One surface must cover the display and four touch keys of a laboratory control panel, so that splashes can be wiped off with 70% ethanol; 3,000 panels are made a year. It lies flush in a recess of 112.4 × 86.4 mm, 1.2 mm deep, on a 0.2 mm film. From the recess's centre, a round kerb of 10.6 mm stands up through it 19.5 mm below; the display shows 59 × 29 mm, 20.5 mm above, behind a 63.6 × 33.6 mm opening, with its glass 1.4 mm below the panel's front; and the keys' sensors are at ±34 mm, 16.5 and 32.5 mm below, where users must see what to touch and may press with 5 N.

Any joint round a key or the display would collect reagent, so this is a single clear sheet with one hole. Polycarbonate is tough; its life under 70% ethanol needs testing. The part is flat, so it is cut from 1 mm sheet without a mould.

With the film, 1 mm fills the recess exactly. With its edges held firmly, 5 N at the centre of the opening bends it by about 0.08 × 5 × 33.6² / (2,300 × 1³) = 0.2 mm. The film is softer, so the 0.4 mm gap to the glass must be tested.

The outline is 112 × 86 mm, 0.2 mm clear on each side. The 11.2 mm hole leaves 0.3 mm round the kerb.

Each key is marked by an engraved border of 18 × 13.5 mm, with a line 0.6 mm wide and 0.3 mm deep. The border shows where to press, and the sheet stays closed over it. The line is cut into the back, because in the front a groove 0.3 mm deep would keep reagent that a cloth passes over. It shows through the clear sheet, the front stays smooth, and the film closes the groove from behind.

The part in build123d (millimetres):

```python
"""Faceplate. One clear sheet, unbroken over display and keys."""

from build123d import *

FACE_W, FACE_H, FACE_T, FACE_R = 112, 86, 1, 1.5
FACE_HOLE_D = 11.2
KEY_W, KEY_H, KEY_R, KEY_LINE, KEYS = 18, 13.5, 1.5, 0.6, [(u, v) for u in (-34, 34) for v in (-16.5, -32.5)]
DIAL_V = -19.5
CUT = Mode.SUBTRACT


def face_outline():
    with BuildSketch() as s:
        RectangleRounded(FACE_W, FACE_H, FACE_R)
        with Locations((0, DIAL_V)):
            Circle(FACE_HOLE_D / 2, mode=CUT)
    return s.sketch


with BuildPart() as p:
    with BuildSketch():
        add(face_outline())
    extrude(amount=FACE_T)
    with BuildSketch():  # the keys' borders, in the back: the front stays smooth
        with Locations(*KEYS):
            RectangleRounded(KEY_W, KEY_H, KEY_R)
            RectangleRounded(KEY_W - 2 * KEY_LINE, KEY_H - 2 * KEY_LINE, KEY_R - KEY_LINE, mode=CUT)
    extrude(amount=0.3, mode=CUT)

result = p.part
```
